This part closes the foot of a sheet-steel cabinet in a cleanroom air shower and carries the blower. Datum: middle of the chamber-side edge, x along the wall, y outward.

- The cabinet's walls stand on a rectangle 1000 (x) by 380 (y) and are joined to the part all round.
- A base frame of 38 mm tube lies under all four edges. M8 screws enter it from above at x = ±481, y = 90 and 290.
- The blower, 13 kg and turning at 47 Hz, stands on four rubber mounts with M6 internal threads at x = -201 and 81, y = 87 and 303.
- An M10 floor anchor in the frame below, at x = 200, y = 310, must be tightened from above with a socket.
- Fitters take hold of the lower edge when they stand the cabinet up.
- Indoors, 10 to 35 °C, near a floor that is wiped wet.
- 400 a year.

Everything here is a flat plate with holes, so I keep it flat: the walls give the edge its stiffness and the frame supports it all round. Laser cutting suits 400 a year and places every hole in one setting.

I choose 1.9 mm galvanised DX51D. The zinc protects corners that powder coat applied after welding does not reach; it is ground back only at the weld seams. The outline is 1000 x 380 with 4.5 mm corner radii.

Four 9 mm holes clear the M8 screws. Four 6 mm holes take press-in M6 studs, so the mounts simply screw on from above and no nut is needed underneath, where the plate lies close to the floor. A 32 mm hole over the anchor passes a socket for an M10 nut. The edges of the lower face are broken by 0.3 mm for the hands that lift there.

CAD program (build123d, mm):

```python
"""Cabinet bottom."""

from build123d import *

SHEET = 1.52
STOUT = 1.9
PLATE = 2.66
TUBE = 38.1
CLEAR = {3: 3.4, 4: 4.5, 5: 5.5, 6: 6.6, 8: 9, 10: 11}
STUD_D = 6
EDGE_BREAK = 0.3  # of cut edges that a hand meets
DEPTH = 2000
MODULE = DEPTH / 2
CABINET = 380
BASE_BOLTS = [(s * (MODULE - TUBE) / 2, v) for s in (-1, 1) for v in (90, 290)]
LUG = 64
ANCHOR_AT, ANCHOR_ACCESS = (200, CABINET - TUBE - LUG / 2), 32
LONG_R = 3  # inside radius of the walls' corner folds; with the walls' thickness SHEET it gives the plate's corner radius
BLOWER_Y = 195
SCROLL_W = 102
SCROLL_END = SCROLL_W + 2 * PLATE
MOUNT_X = 108
MOTOR_FOOT, INLET_FOOT, FOOT_INSET = 170, 50, 20
MOUNTS = [(s * MOUNT_X, z) for s in (-1, 1) for z in (PLATE - MOTOR_FOOT + FOOT_INSET, SCROLL_END - PLATE + INLET_FOOT - FOOT_INSET)]


def holes(plane, points, d, reach=4):
    """Round holes that run so far to each side of a plane."""
    with BuildSketch(plane) as sketch:
        with Locations(*points):
            Circle(d / 2)
    extrude(sketch.sketch, amount=reach, both=True, mode=Mode.SUBTRACT)


def break_edges(builder, *ends):
    """Chamfers the edges of a part's lowest (0) or highest (-1) face."""
    chamfer([edge for end in ends for edge in builder.faces().sort_by(Axis.Z)[end].edges()], EDGE_BREAK)


def cabinet_plate(t):
    with BuildSketch() as plate:
        with Locations((0, CABINET / 2)):
            RectangleRounded(MODULE, CABINET, LONG_R + SHEET)
    extrude(plate.sketch, amount=t)


def mount_places():
    """The blower's rubber mounts on the cabinet's bottom."""
    return [(z - SCROLL_END / 2, BLOWER_Y + x) for x, z in MOUNTS]


with BuildPart() as bottom:
    cabinet_plate(STOUT)
    break_edges(bottom, 0)
    holes(Plane.XY, BASE_BOLTS, CLEAR[8])
    holes(Plane.XY, mount_places(), STUD_D)
    holes(Plane.XY, [ANCHOR_AT], ANCHOR_ACCESS)

result = bottom.part
```
